- Joins a camera pan-tilt head to six legs on a vehicle roof.
- Datum: the head's pan axis, x across and y along.
- The head stands on top on a flat round base, 88 mm across, with a 1/4-20 thread on the axis. Its screw comes from below.
- The legs lie against the underside, on M8 bolts at x = ±61 and y = −44, 0 and 44. Washers on top are 16 mm across.
- The head's housing turns 12.5 mm above the plate's top face. Bolt heads with washers stand 6 mm high.
- Load: 35 N of weight, and 4.1 N·m of tipping moment in any direction when the vehicle brakes at 1 g.
- Outdoors, in rain and dust.
- 200 a year.

The plate has to spread one central screw's load to six bolts and stay flat under the head. Every feature is a hole or an edge, so I cut it by laser from 2.5 mm S355 sheet and powder coat it against rain.

It measures 138 × 104 mm. That puts each edge 8 mm outside the outer bolts, which just supports a 16 mm washer. The corners have an 8 mm radius centred on the corner bolts, so the margin is the same all round.

Strength is no issue. If the whole 4.1 N·m bent the section through the centre hole, the stress would be 4,100 / ((104 − 6.8) × 2.5² / 6) = 40 MPa, against a yield of 355.

Bolt holes are 8.5 mm and the centre hole 6.8 mm. That gives room for coating and for leg bolts that are put in by hand.

CAD program (CadQuery, mm):

```python
"""Centre plate."""

import cadquery as cq

SHEET = 2.5
M8_CLEAR = 8.5
TRIPOD_CLEAR = 6.8
PLATE_W, PLATE_L, PLATE_BOLT_X, PLATE_BOLT_Y = 138, 104, 61, 44


def make_centre_plate():
    return (
        cq.Workplane("XY")
        .rect(PLATE_W, PLATE_L)
        .extrude(SHEET)
        .edges("|Z")
        .fillet(8)
        .cut(
            cq.Workplane("XY")
            .rarray(2 * PLATE_BOLT_X, PLATE_BOLT_Y, 2, 3)
            .circle(M8_CLEAR / 2)
            .extrude(SHEET)
        )
        .cut(cq.Workplane("XY").circle(TRIPOD_CLEAR / 2).extrude(SHEET))
    )


result = make_centre_plate()
```
